This part keeps the copper off the iron in a motor's stator. One is pushed in from each end of the steel stack. Heights are from the stack's end face, radii from the axis, in mm.

- Stack: 31.75 to 32.25 long, bore 35. Eight poles, 5.6 wide, run from 20.2 out to the slot bottoms at 25.2. Their shoes' backs slope from 20.2 beside the pole to 19.4 at the slot mouths. The slot mouths, 1.9 wide, must stay open for the winding needle. Each slot's bottom is two flats, square to the poles beside it, which meet in a corner at 27.3.
- Coils: 0.6 enamelled wire, wound tight round each pole.
- Circuit board, at one end only: a ring that rests 5 above the stack.
- Sixteen square pins of 0.64, at the board's end only, in pairs 2.8 apart, centred in each slot at radius 25.3; the wire pulls on them.
- Bell: eight-sided inner wall, its flats at 25.9 and its corners in line with the slots; hub at 18.3.
- Up to 130 °C. The moulder fills no wall under 0.8.
- 400,000 a year.

Both ends take the same piece, from one mould. The liners are 15.7 mm long. Two make 31.4 mm, which leaves a gap even in the lowest stack.

Glass-filled PA6 stands the heat and the wire's pull. The liner wall is 1.1 mm at the root, and half a degree of draft on both faces leaves 0.8 mm at the tip, the moulder's limit. The mould parts in the plane that lies on the stack, so liners and flanges draw in opposite directions.

Over each pole, a 0.9 mm cap with 0.8 mm radii turns the wire without a sharp edge. Flanges 5 mm high stand before and behind the coil, hold the turns and carry the board. A boss in each slot corner takes two pins, in round 0.8 mm holes 3 mm deep. Only the pins' four edges bite, about 0.03 mm each. The boss thins to 0.76 mm at its top and 0.7 mm under the holes, below the limit: to be tested.

The part in FreeCAD (millimetres):

```python
"""Insulator. z = 0 lies on the stack; the liners reach down into its slots."""

import math
import FreeCAD as App
import Part
from FreeCAD import Vector

OUTER_DRAFT = 1
ROOM_R = 2
POLES = 8
POLE_W = 5.6
SHOE_AT = 20.2  # from the axis to a pole shoe's back, at the pole body
TIP_AT = 19.4  # and at the slot's mouth
YOKE_AT = 25.2  # from the axis to the bottom of a slot
MOUTH = 1.9  # lets the winding needle through
POLE_PITCH = 360 / POLES
LINER_PLAY = 0.05
LINER_T = 1.1  # at the root; the draft leaves 0.8 at the tip, the least that fills
LINER_L = 15.7  # two of them don't meet in the lowest stack
LINER_DRAFT = 0.5
LINER_MOUTH = 2.2
LINER_R = 0.3
CAP_T = 0.9  # on the stack's end face, under the end turns
CAP_R = 0.8
CHEEK_H = 5  # the flanges before and behind each coil, on which the board lies
CHEEK_AT = 20.2  # from the axis to the inner flange's coil side
CHEEK_T = 1
CHEEK_LAP = 0.2  # it stands this far on its pole shoe
RING_AT = 25.8
BACK_T = 0.9  # the outer flange; the coil's start runs in between it and the end turns
BACK_W = 8
BOSS_D = 2.4  # one boss in each slot's corner holds two terminal pins
BOSS_H = 2.3
BOSS_FOOT = 1.4  # how far it reaches into the slot
LINER_AT = YOKE_AT - LINER_PLAY - LINER_T
PIN_SEAT = 0.8  # the pin's four edges cut 0.03 into this round hole, which doesn't strain the boss all round
PIN_DEPTH = 3
PIN_AT = 25.3  # along the slot's middle, beyond the needle's way
PIN_PITCH = 2.8
AXIS = Vector(0, 0, 1)


def tan(degrees):
    return math.tan(math.radians(degrees))


def turned(point, degrees):
    """A point of the plane, turned about the axis."""
    c, s = math.cos(math.radians(degrees)), math.sin(math.radians(degrees))
    return (point[0] * c - point[1] * s, point[0] * s + point[1] * c)


COIL_PINS = [turned((PIN_AT, -side * PIN_PITCH / 2), side * POLE_PITCH / 2) for side in (-1, 1)]  # start and finish of the first coil
PIN_PLACES = [turned(pin, k * POLE_PITCH) for k in range(POLES) for pin in COIL_PINS]


def rounded(points, radius, z):
    """A closed outline at height z, with all its corners rounded."""
    corners = [Vector(x, y, z) for x, y in points]
    arcs = []
    for i, corner in enumerate(corners):
        before = (corners[i - 1] - corner).normalize()
        after = (corners[(i + 1) % len(corners)] - corner).normalize()
        angle = before.getAngle(after) / 2
        reach = radius / math.tan(angle)
        inward = (before + after).normalize()
        arcs.append((corner + before * reach, corner + inward * (radius / math.sin(angle) - radius), corner + after * reach))
    edges = []
    for i, arc in enumerate(arcs):
        edges.append(Part.LineSegment(arcs[i - 1][2], arc[0]).toShape())
        edges.append(Part.Arc(*arc).toShape())
    return Part.Wire(edges)


def frustum(base, top):
    """The solid between two polygons whose sides are parallel."""
    faces = [Part.Face(Part.makePolygon(points + points[:1])) for points in (base, top)]
    for i in range(len(base)):
        faces.append(Part.Face(Part.makePolygon([base[i - 1], base[i], top[i], top[i - 1], base[i - 1]])))
    return Part.Solid(Part.Shell(faces))


def block(x, length, width, height, draft):
    """A drafted block on z = 0, centred on (x, 0); it hangs down if the height is negative."""
    sections = []
    for inset, z in ((0, 0), (abs(height) * tan(draft), height)):
        dx, dy = length / 2 - inset, width / 2 - inset
        sections.append([Vector(x - dx, -dy, z), Vector(x + dx, -dy, z), Vector(x + dx, dy, z), Vector(x - dx, dy, z)])
    return frustum(*sections)


def octagon(apothem, radius, z=0):
    corner = (apothem, apothem * tan(POLE_PITCH / 2))
    return rounded([turned(corner, k * POLE_PITCH) for k in range(POLES)], radius, z)


def next_side(*points):
    """The points of a slot's side along the first pole, mirrored onto the second."""
    return [turned((x, -y), POLE_PITCH) for x, y in reversed(points)]


def shoe_back(inset):
    """The line of a pole shoe's back, set in from the iron: a point on it and its direction."""
    x, y = turned((TIP_AT, -MOUTH / 2), POLE_PITCH / 2)
    tip, root = Vector(x, y, 0), Vector(SHOE_AT, POLE_W / 2, 0)
    back = (tip - root).normalize()
    return root + Vector(back.y, -back.x, 0) * inset, back


def slot_side(inset=0.0):
    """One side of a winding slot, set in from the iron: the shoe's back, carried on to the slot's middle, then pole body and yoke."""
    root, back = shoe_back(inset)
    body = POLE_W / 2 + inset
    corner = root + back * ((body - root.y) / back.y)
    middle = root + back * ((root.x * tan(POLE_PITCH / 2) - root.y) / (back.y - back.x * tan(POLE_PITCH / 2)))
    return [(middle.x, middle.y), (corner.x, corner.y), (YOKE_AT - inset, body), (YOKE_AT - inset, (YOKE_AT - inset) * tan(POLE_PITCH / 2))]


def slot_room(inset, radius, z):
    middle, corner, yoke, apex = slot_side(inset)
    return rounded([middle, corner, yoke, apex] + next_side(corner, yoke), radius, z)


def mouth(height, side=1):
    """The gap at a slot's mouth, which widens with the draft of the walls beside it."""
    gap = block(TIP_AT, 4 * LINER_T, LINER_MOUTH, height, -LINER_DRAFT)
    return gap.rotated(Vector(0, 0, 0), AXIS, side * POLE_PITCH / 2)


def make_liner():
    """The wall that lines one slot, open toward the mouth."""
    draft = LINER_L * tan(LINER_DRAFT)
    inner = LINER_PLAY + LINER_T
    wall = Part.makeLoft([slot_room(LINER_PLAY, LINER_R, 0), slot_room(LINER_PLAY + draft, LINER_R - draft, -LINER_L)], True, True)
    room = Part.makeLoft([slot_room(inner, LINER_R, 0), slot_room(inner - draft, LINER_R + draft, -LINER_L)], True, True)
    return wall.cut(room).cut(mouth(-LINER_L))


def make_cheek():
    """The flange that stands over a pole shoe and keeps the coil out of the bore."""
    sections = []
    for draft, z in ((0, 0), (CHEEK_H * tan(LINER_DRAFT), CHEEK_H)):
        faces = []
        for inset, x in ((draft - CHEEK_LAP, CHEEK_AT - CHEEK_T + draft), (LINER_PLAY + LINER_T - draft, CHEEK_AT - draft)):
            root, back = shoe_back(inset)
            faces.append([(x, root.y + back.y * (x - root.x) / back.x), slot_side(inset)[0]])
        side = faces[0] + faces[1][::-1]
        sections.append([Vector(x, -y, z) for x, y in side] + [Vector(x, y, z) for x, y in reversed(side)])
    return frustum(*sections).cut(mouth(CHEEK_H, -1)).cut(mouth(CHEEK_H, 1))


def boss_section(inset, z):
    r, y = BOSS_D / 2 - inset, PIN_PITCH / 2
    a, b = Vector(PIN_AT + r, -y, z), Vector(PIN_AT + r, y, z)
    c, d = Vector(PIN_AT - r, y, z), Vector(PIN_AT - r, -y, z)
    return Part.Wire([
        Part.LineSegment(a, b).toShape(),
        Part.Arc(b, Vector(PIN_AT, y + r, z), c).toShape(),
        Part.LineSegment(c, d).toShape(),
        Part.Arc(d, Vector(PIN_AT, -y - r, z), a).toShape(),
    ])


def make_boss(height):
    boss = Part.makeLoft([boss_section(0, 0), boss_section(abs(height) * tan(OUTER_DRAFT), height)], True, True)
    return boss.rotated(Vector(0, 0, 0), AXIS, POLE_PITCH / 2)


half = POLE_W / 2 + LINER_PLAY + LINER_T
cap = Part.makeBox(YOKE_AT - CHEEK_AT, 2 * half, CAP_T, Vector(CHEEK_AT - CHEEK_T / 2, -half, 0))
cap = cap.makeFillet(CAP_R, [e for e in cap.Edges if e.CenterOfMass.z > CAP_T - 0.001 and e.BoundBox.XLength > 1])
back = block(RING_AT - BACK_T / 2, BACK_T, BACK_W, CHEEK_H, LINER_DRAFT)
sector = make_liner().multiFuse([make_cheek(), cap, back, make_boss(BOSS_H), make_boss(-BOSS_FOOT)]).removeSplitter()

draft = CAP_T * tan(LINER_DRAFT)
ring = Part.makeLoft([octagon(RING_AT, ROOM_R), octagon(RING_AT - draft, ROOM_R - draft, CAP_T)], True, True)
ring = ring.cut(Part.Face(octagon(LINER_AT, LINER_R)).extrude(Vector(0, 0, CAP_T)))
insulator = ring.multiFuse([sector.rotated(Vector(0, 0, 0), AXIS, k * POLE_PITCH) for k in range(POLES)]).removeSplitter()
for x, y in PIN_PLACES:
    insulator = insulator.cut(Part.makeCylinder(PIN_SEAT / 2, PIN_DEPTH, Vector(x, y, BOSS_H - PIN_DEPTH)))

result = insulator
Part.show(result)
```
